This plate carries the power supply in the hips of an exhibit robot; twenty a year. Datum: its centre, x across, y to the rear.

It lies on the flush ends of 32 mm square posts at (±64, ±48) and (±128, ±48), and is screwed to four 32 mm square blocks at (±128, ±80), at x = 136 and -120, y = ±80, with 6-32 screws. Four more 32 mm square posts pass up through its level at (±64, ±80); they are fitted after it, from front and rear. Stay ahead of y = 98, where another plate begins.

On top sit a 580 g battery, 114 x 46 mm, in the middle under two 4.8 x 1.3 mm cable ties, and two blocks of up to 70 g at x = ±96, each with screws at y = ±24. Cables pass at (±96, ±48) through grommets made for a 16 mm hole in 1.2 mm sheet. Free area should take kit parts: 8 mm holes ringed by small ones on a 16 mm circle.

The load is only some 7 N and eight post ends hold the plate up, so the grommets set the thickness: 1.21 mm aluminium 5052-H32. It is laser-cut flat, since nothing needs a fold.

The outline is 288 x 192 mm, which covers the outer posts and stays 2 mm short of the plate behind. The four later posts come in from front and rear, so their places are notches open to the edge. Each is 33 mm wide, which leaves 0.5 mm a side.

Rings of eight small holes fill the rest at 32 mm pitch. They already give the screw places for the plate itself and for both blocks. I leave them out at the notches and at the four 16 mm grommet holes.

The tie slots, 6 x 3 mm, lie at x = ±16, between two columns of rings, and at y = ±23.7, close against the battery's sides, so that the ties pull it straight down.

CAD program (FreeCAD, mm):

```python
"""Pelvis deck."""

import math
import FreeCAD as App
import Part
from FreeCAD import Vector

CHANNEL = 32
HALF = CHANNEL / 2
SKIN = 1.21  # the flat building plates
PITCH = 16
STATION = 2 * PITCH
BIG_HOLE = 8
SMALL_HOLE = 3.8
RING_R = 8
LEG_Y = 48
SHIN_X = 96
INNER_X = 64
HIP_L = 288
TORSO_Y = LEG_Y + CHANNEL
TORSO_DEPTH = 2 * (TORSO_Y + HALF)
BATTERY = (114, 46, 46)
TIE_T = 1.3
BATTERY_TIES = (-16, 16)
TIE_SLOT = (6, 3)
GROMMET_HOLE = 16


def polar(radius, angle, centre=(0, 0)):
    return centre[0] + radius * math.cos(math.radians(angle)), centre[1] + radius * math.sin(math.radians(angle))


def row(length, step=STATION):
    """Places at even steps along a piece that is centred on 0, the first one a pitch from its end."""
    return [s - length / 2 for s in range(PITCH, round(length), step)]


def ring(x=0, y=0, count=8):
    """One large hole with its small ones, each as (x, y, diameter)."""
    return [(x, y, BIG_HOLE)] + [(*polar(RING_R, 360 * k / count, (x, y)), SMALL_HOLE) for k in range(count)]


def plate_stations(length, width):
    return [(x, y) for x in row(length) for y in row(width)]


def block(length, width, x=0, y=0, z=0, height=SKIN):
    return Part.makeBox(length, width, height, Vector(x - length / 2, y - width / 2, z))


def perforated(outline, holes, thickness=SKIN):
    drills = [Part.makeCylinder(d / 2, thickness + 2, Vector(x, y, -1)) for x, y, d in holes]
    return outline.cut(Part.makeCompound(drills))


notches = [(i * INNER_X, k * TORSO_Y) for i in (-1, 1) for k in (-1, 1)]
grommets = [(i * SHIN_X, k * LEG_Y) for i in (-1, 1) for k in (-1, 1)]

outline = block(HIP_L, TORSO_DEPTH)
outline = outline.makeFillet(2, [e for e in outline.Edges if e.BoundBox.ZLength > SKIN / 2])
cutouts = [block(CHANNEL + 1, CHANNEL + 1, x, y, -1, SKIN + 2) for x, y in notches]
cutouts += [
    block(*TIE_SLOT, x, k * (BATTERY[1] + TIE_T) / 2, -1, SKIN + 2)
    for x in BATTERY_TIES
    for k in (-1, 1)
]
outline = outline.cut(Part.makeCompound(cutouts))
rings = [h for p in plate_stations(HIP_L, TORSO_DEPTH) if p not in notches + grommets for h in ring(*p)]

result = perforated(outline, rings + [(x, y, GROMMET_HOLE) for x, y in grommets], SKIN)
Part.show(result)
```
